Above the gears of a vehicle's turning lift lies a plate that ties together the tops of four guide shafts and covers the drive, but bears no payload. From the lift axis, the shafts' 20 mm spigots stand at ±82.5 and ±142.9 mm and end 8.5 mm above this plate's underside, where screws with round caps, 29.6 mm across and 7 mm thick, must clamp it; a turning ring 228 mm across passes up through the middle, and a pinion beneath reaches 162 mm out. The deck lifts off over the plate by an opening 369 mm square with 48.5 mm corners, whose sheet lies 1 mm below the lowered plate. Through this opening runs a guard 364 mm square with 46 mm corners, which hangs under the plate and must be flush with its edge, so that no edge comes down on a finger. A turning load plate sweeps 26 mm above the plate's underside; the plate moves with the lift, so low mass helps, and 150 are made a year.

With no payload to carry, 6061-T6 is stiff enough, and at 15 mm thick the plate weighs about 3.4 kg against 10 in steel. It is laser-cut 1 mm oversize; outline and holes are then milled, and it is anodised.

The outline is 364 mm square with 46 mm corners, flush with the guard. This covers the pinion and leaves 2.5 mm all round, both for the guard in the deck opening and for the deck as it lifts off over the plate. The middle hole is 236 mm, 4 mm clear of the turning ring.

Each shaft has a 20 mm hole with a recess 30 mm wide and 5.5 mm deep. Its floor is 9.5 mm above the underside, 1 mm higher than the spigot's end, so the cap presses on the plate and not on the shaft. The caps then stand 1.5 mm proud, which leaves 9.5 mm below the turning load plate.

CAD program (FreeCAD, mm):

```python
"""Lift plate."""

import math

import FreeCAD as App
import Part
from FreeCAD import Vector

PLATE_T = 15
LIFT_PLATE, LIFT_PLATE_R = 364, 46
GUIDE_CIRCLE, GUIDE_ANGLE = 330, 60
CAP_D = 30
CAP_SUNK = 5.5
RING_HOLE = 236
SPIGOT_D = 20


def polar(radius, angle, centre=(0, 0)):
    return centre[0] + radius * math.cos(math.radians(angle)), centre[1] + radius * math.sin(math.radians(angle))


def corners(length, width, centre=(0, 0)):
    return [(centre[0] + sx * length / 2, centre[1] + sy * width / 2) for sx in (-1, 1) for sy in (-1, 1)]


def mirrored(x, y):
    return corners(2 * x, 2 * y)


GUIDES = mirrored(*polar(GUIDE_CIRCLE / 2, GUIDE_ANGLE))

plate = Part.makeBox(LIFT_PLATE, LIFT_PLATE, PLATE_T, Vector(-LIFT_PLATE / 2, -LIFT_PLATE / 2, 0))
upright = [e for e in plate.Edges if abs(e.CenterOfMass.z - PLATE_T / 2) < 1e-6]
plate = plate.makeFillet(LIFT_PLATE_R, upright)

plate = plate.cut(Part.makeCylinder(RING_HOLE / 2, PLATE_T + 2, Vector(0, 0, -1)))
for x, y in GUIDES:
    plate = plate.cut(Part.makeCylinder(SPIGOT_D / 2, PLATE_T + 2, Vector(x, y, -1)))
    plate = plate.cut(Part.makeCylinder(CAP_D / 2, CAP_SUNK + 1, Vector(x, y, PLATE_T - CAP_SUNK)))

result = plate
Part.show(result)
```
